- The idler wheel of a rubber track turns on this axle, which itself stands still.
- Measured from the wheel's middle: two 6204 bearings (bore 20, width 14) have their centres 17 mm out on each side, located by the axle.
- A bent fork holds it. The legs are 8 mm thick, with inner faces 31.7 mm out, and can spring slightly.
- Outside each leg is a 6 mm guide plate. One M12 x 30 bolt a side comes in through both, about 14 mm of steel in all, and must clamp plate, leg and axle together.
- The track pulls the wheel with 2.9 kN at worst.
- It works in mud; 200 a year are needed.

The bolts come in from outside and must clamp, so the axle is a spacer with a thread in each end. It is 63.4 mm long, and the fork's legs close onto its faces.

I turn it from C45 and grind the two seats to 20.01 mm, a light press in the bearings. A 25 mm collar, 20 mm long, keeps the inner rings apart.

Each end is tapped M12, 24 mm deep in a 28 mm hole. The bolts engage about 16 mm. The two drill points stop 3.7 mm apart, so the holes can't go much deeper.

The tapped holes weaken the seats, so I check there: 1,445 N x 18.7 mm = 27 N m on a 20 mm round with a 12 mm bore gives 40 MPa.

The model, in build123d:

```python
"""Idler axle."""

import math
from build123d import *

BEARING_D = 20
BEARING_W = 14
BEARING_GRIP = 0.01  # M7 in the wheel, k5 on the axle
BEARING_IN = 6  # from a wheel's face to its bearing
LEAD_IN = 1
IDLER_HUB_W = 60
AXLE_COLLAR = 25
AXLE_BOLT = 12
AXLE_PLAY = 0.3  # a side, between the fork's leg and its guide plate; the bolts draw the plates in
AXLE_TAP, AXLE_DRILL = 24, 28
TAP_DRILL = {3: 2.5, 5: 4.2, 6: 5, 8: 6.8, 12: 10.2}
SIDE_W = 80  # between the guide plates
HEAVY_PLATE = 8
FORK_W = SIDE_W - 2 * AXLE_PLAY


def turned(profile):
    """The half section (r, z) of a turned piece, ready to revolve."""
    with BuildSketch(Plane.XZ) as section:
        Polygon(*profile, align=None)
    return section.sketch


def both_ends(half):
    return half + [(r, -z) for r, z in reversed(half)]


def tapped_end(z, way):
    """The half section of an M12 hole in the end face at z, from the axis out to its mouth."""
    core, r = TAP_DRILL[AXLE_BOLT] / 2, AXLE_BOLT / 2
    point = core / math.tan(math.radians(70))
    return [(radius, z - way * deep) for radius, deep in ((0, AXLE_DRILL + point), (core, AXLE_DRILL), (core, AXLE_TAP), (r, AXLE_TAP), (r, 0.5), (r + 0.5, 0))]


IDLER_AXLE = (FORK_W - 2 * HEAVY_PLATE, IDLER_HUB_W)  # the fork's legs spring to it


def axle_profile(length, width):
    """One half of an axle's outside, from the face that meets its plate to its collar."""
    end, seat, shoulder = length / 2, (BEARING_D + BEARING_GRIP) / 2, width / 2 - BEARING_IN - BEARING_W
    return [(seat - LEAD_IN / 2, end), (seat, end - LEAD_IN), (seat, shoulder), (AXLE_COLLAR / 2 - LEAD_IN / 2, shoulder), (AXLE_COLLAR / 2, shoulder - LEAD_IN / 2)]


section = turned(both_ends(tapped_end(IDLER_AXLE[0] / 2, 1) + axle_profile(*IDLER_AXLE)))
with BuildPart() as axle:
    revolve(section, Axis.Z)

result = axle.part
```
